A spraying drone stands on four legs. This part spans the craft between a left and a right leg, under a flat chassis plate and over the tank. 300 a year.

Positions are from the beam's middle, equal on both sides:
- Leg axes at 181 mm. Each leg's socket has a 16.8 mm square tongue reaching in from 162.5 to 122 mm.
- An M5 screw comes down through the plate into the tongue at 151 mm.
- An M6 tank bolt passes right through at 133 mm. The tank's bosses stop 20 mm below the plate.
- At 100 mm a frame post stands on the plate, held by an M5 cap screw from below, head 8.5 mm across.
- Hard landing: 325 N upward at one leg axis, reacted at the post.
- Wet with spray chemicals; light weight matters.

The tongues want a square bore and the tank leaves 20 mm of height, so 20 x 20 x 1.5 mm box tube fits: its 17 mm bore leaves 0.1 mm round the tongue. It is 6061-T6, sawn to 324 mm and drilled in a jig, with no welding or machining of ends. Each end stops 0.5 mm short of the socket's shoulder.

The post screw's head must sit inside, against the upper wall. That wall gets a 5.5 mm hole, and the lower one a 10 mm hole to let head and key in. This is also the weakest section: 325 N × 81 mm = 26 N m, and with both holes taken out about 405 mm³ remains, so 65 MPa. That is about a quarter of yield.

The tank bolt gets 6.6 mm through both walls. The socket's screw needs only the upper wall opened, at 5.5 mm.

CAD program (CadQuery, mm):

```python
"""Cross beam."""

import cadquery as cq

CLEAR = {3: 3.4, 4: 4.5, 5: 5.5, 6: 6.6}  # clearance holes, ISO 273 medium
BEAM = 20
BEAM_WALL = 1.5
BEAM_END = 162
SOCKET_SCREW = 151
POST_X = 100
BOSS_X = 133

wall = BEAM_WALL + 1

beam = (
    cq.Workplane("YZ")
    .rect(BEAM, BEAM)
    .rect(BEAM - 2 * BEAM_WALL, BEAM - 2 * BEAM_WALL)
    .extrude(BEAM_END, both=True)
)

beam = (
    beam.faces(">Z").workplane(origin=(0, 0, 0))
    .pushPoints([(-BOSS_X, 0), (BOSS_X, 0)])
    .hole(CLEAR[6])
    .faces(">Z").workplane(origin=(0, 0, 0))
    .pushPoints([(side * x, 0) for side in (1, -1) for x in (SOCKET_SCREW, POST_X)])
    .hole(CLEAR[5], wall)
)

# The wide ones let the posts' screws in from below.
beam = (
    beam.faces("<Z").workplane(origin=(0, 0, 0))
    .pushPoints([(-POST_X, 0), (POST_X, 0)])
    .hole(10, wall)
)

result = beam
```
